A fork links an air cylinder's rod to the lever of a clamp or gate. Take the face toward the cylinder as x = 0, with the lever toward -x.

- Rod: 7/16-20 UNF on the axis, threaded for 21.6 mm from its tip at x = -13.4. A 6.35 mm jam nut clamps a 1 mm lock washer against the x = 0 face.
- Lever: 9 mm thick, rounded 12 mm about its pin.
- Pin: 1/4 in clevis pin, across the axis at x = -33.3.
- A mild steel block, 19.05 mm square and 18.5 mm long, is welded to one side that faces along the pin, from x = 0 to -18.5.
- Load: 1,960 N push and 1,790 N pull at the pin, no side load.
- Wiped with damp cloths; low cost counts.
- 1,500 a year.

Welding to a mild steel block calls for the same metal, and S235 is cheap. Bright 3/4 in square bar already has the block's width, so only the slot, thread and holes need cutting. The thread and pin holes come after welding, so that distortion doesn't move them. Blackening gives slight rust protection, and needs oil after damp wiping.

The slot is 9.53 mm wide, 0.5 mm more than the lever. Its root lies 19.05 mm from the base and 14.3 mm from the pin, so the lever's 12 mm end swings clear. The solid base takes 13.4 mm of the rod's thread, with full-size depth to 16.5 mm. Nut and washer leave 21.6 - 6.35 - 1 = 14.25 mm of thread for the fork, so it can be screwed on only 0.8 mm further.

Each tine is 4.76 mm thick. The pin bears with 1,960 / (2 × 4.76 × 6.35) = 32 MPa. The fork is 42.5 mm long, which leaves 6 mm of metal beyond the pin hole.

CAD program (build123d, mm):

```python
"""Fork. Origin on the base, tines toward -x."""

from build123d import *

INCH = 25.4
EDGE_BREAK = 0.3
ROD_D = 7 / 16 * INCH
FORK_W, FORK_L, FORK_BASE_L = 3 / 4 * INCH, 42.5, 3 / 4 * INCH
FORK_SLOT = 3 / 8 * INCH
FORK_DRILL, FORK_THREAD_L = 9.9, 16.5
FORK_PIN_D, FORK_PIN_X = 1 / 4 * INCH, 21 / 16 * INCH  # takes a 1/4 in clevis pin

with BuildPart() as fork:
    with BuildSketch():
        Rectangle(FORK_L, FORK_W, align=(Align.MAX, Align.CENTER))
        with Locations((-FORK_BASE_L, 0)):
            Rectangle(FORK_L, FORK_SLOT, align=(Align.MAX, Align.CENTER), mode=Mode.SUBTRACT)
    extrude(amount=FORK_W / 2, both=True)
    with Locations(Plane.YZ):
        Hole(FORK_DRILL / 2, FORK_BASE_L)
        CounterSinkHole(ROD_D / 2, ROD_D / 2 + EDGE_BREAK, FORK_THREAD_L, counter_sink_angle=90)
    with Locations(Plane.XZ * Pos(-FORK_PIN_X, 0, FORK_W / 2)):
        CounterSinkHole(FORK_PIN_D / 2, FORK_PIN_D / 2 + EDGE_BREAK, counter_sink_angle=90)

result = fork.part
```
